The rear half of a small webcam's housing, which also mounts the camera on a rover. Sizes are in mm from the centre of the camera; z is forward from the joint with the front half.

- Front half: 50 wide, 38 high, walls 2 thick, with a recess 1.1 wide and 1.6 deep round the inside of its rim.
- Circuit board: 40 x 28, from z = 0 to -1.6. Two 2.2 x 9.5 tapping screws at (16.5, 10.5) and (-16.5, -10.5) come from behind, pass through it and bite in the front half.
- Mount: a flat metal plate 2 thick, its face at z = -9 and its top edge at y = 8. Two 2.2 x 6.5 tapping screws come through it at (±8, 3).
- Cable: 3 in diameter, from the board at (-9, 12), with a plug 6 x 3 already fitted. An oval rubber grommet is moulded on it, for a slot 8 x 5 in a wall 2 thick; its lips reach 1 beyond the slot all round.
- Someone may push the camera back with 50 N, even at its top edge.

Volume: 2,000 a year, handled by children.

I mould this as a shell in ABS with 2 mm walls, 1 degree of draft, and radii of 5 mm on the upright rear edges and 1 mm on the others, so there is nothing sharp to the hand. A tongue 0.9 mm wide and 1.2 mm high runs round the joint and locates the front half.

The housing screws would otherwise stand proud of the face that lies on the plate. So each sits in a well 6 mm deep, whose 1.4 mm floor presses on the board and clamps it when the screw is tightened.

Two more bosses take the mounting screws with 4.5 mm of thread. They stop 0.9 mm short of the board. A push at the top edge tilts the camera over the plate's edge: 50 x 11 / 5 = 110 N, or 55 N a screw, which should be tested.

The cable leaves through a slot 8 x 5 mm, which its grommet fills. It begins 1.5 mm above the plate's edge, and is large enough for the plug.

CAD program (CadQuery, mm):

```python
"""Camera back."""

import cadquery as cq

ROOT_R = 0.5  # inside corners of mouldings
CAMERA_W = 50
CAMERA_H = 38
CAMERA_BACK = 9
CAMERA_WALL, CAMERA_SIDE_R, CAMERA_EDGE_R, CAMERA_DRAFT = 2, 5, 1, 1
TONGUE_W = 0.9
TONGUE_H = 1.2
CAMERA_BOSSES, CAMERA_MOUNTS = [(16.5, 10.5), (-16.5, -10.5)], [(-8, 3), (8, 3)]  # housing screws, mounting screws
BOSS_D, BOSS_PILOT, TAPPING_CLEAR = 4.6, 1.7, 2.5
WELL_D, WELL_OUTSIDE, WELL_FLOOR, MOUNT_H = 4.8, 7.6, 1.4, 6.5
LEAD_AT = (-9, 12)
GROMMET_SLOT = (8, 5)
BOARD_T = 1.6


def camera_block(depth, wall=0):
    """One shell's outside, from the seam to z = depth, or with wall its room, which ends a wall's thickness short of that; rounded at the upright edges, and less at the others."""
    return (
        cq.Workplane("XY")
        .rect(CAMERA_W - 2 * wall, CAMERA_H - 2 * wall)
        .extrude(depth + wall, taper=CAMERA_DRAFT)
        .edges("|Y and <Z")
        .fillet(CAMERA_SIDE_R - wall)
        .faces("<Y or >Y")
        .edges("not >Z")
        .fillet(CAMERA_EDGE_R)
    )


def cones(places, z, bottom_r, top_r, height):
    """Upright cones that stand at height z."""
    cone = cq.Solid.makeCone(bottom_r, top_r, height)
    return (
        cq.Workplane("XY", origin=(0, 0, z))
        .pushPoints(places)
        .eachpoint(lambda loc: cone.moved(loc), useLocalCoordinates=True)
    )


def roots(shell, z):
    """The edges where the bosses stand on a shell's floor."""
    return shell.edges("%CIRCLE").filter(lambda e: abs(e.Center().z - z) < 0.01 and e.radius() > BOSS_PILOT)


def camera_wells():
    """The pockets in the back that take the heads of the shells' screws."""
    return cones(CAMERA_BOSSES, -CAMERA_BACK, WELL_D / 2 + 0.1, WELL_D / 2, CAMERA_BACK - BOARD_T - WELL_FLOOR)


room_w, room_h = CAMERA_W - 2 * CAMERA_WALL, CAMERA_H - 2 * CAMERA_WALL
tongue = (
    cq.Workplane("XY")
    .rect(room_w + 2 * TONGUE_W, room_h + 2 * TONGUE_W)
    .rect(room_w, room_h)
    .extrude(TONGUE_H)
)
bosses = cones(
    CAMERA_BOSSES,
    CAMERA_WALL / 2 - CAMERA_BACK,
    WELL_OUTSIDE / 2 + 0.1,
    WELL_OUTSIDE / 2,
    CAMERA_BACK - CAMERA_WALL / 2 - BOARD_T,
)
mounts = cones(CAMERA_MOUNTS, -CAMERA_BACK, BOSS_D / 2 + 0.1, BOSS_D / 2 - 0.1, MOUNT_H)
lead_slot = (
    cq.Workplane("XY", origin=(*LEAD_AT, -CAMERA_BACK))
    .slot2D(*GROMMET_SLOT)
    .extrude(CAMERA_WALL)
)

shell = (
    camera_block(-CAMERA_BACK)
    .cut(camera_block(-CAMERA_BACK, CAMERA_WALL))
    .union(tongue)
    .union(bosses)
    .union(mounts)
)
shell = roots(shell, CAMERA_WALL - CAMERA_BACK).fillet(ROOT_R)
shell = (
    shell.cut(camera_wells())
    .pushPoints(CAMERA_BOSSES)
    .hole(TAPPING_CLEAR)
    .pushPoints(CAMERA_MOUNTS)
    .hole(BOSS_PILOT)
    .cut(lead_slot)
)

result = shell
```
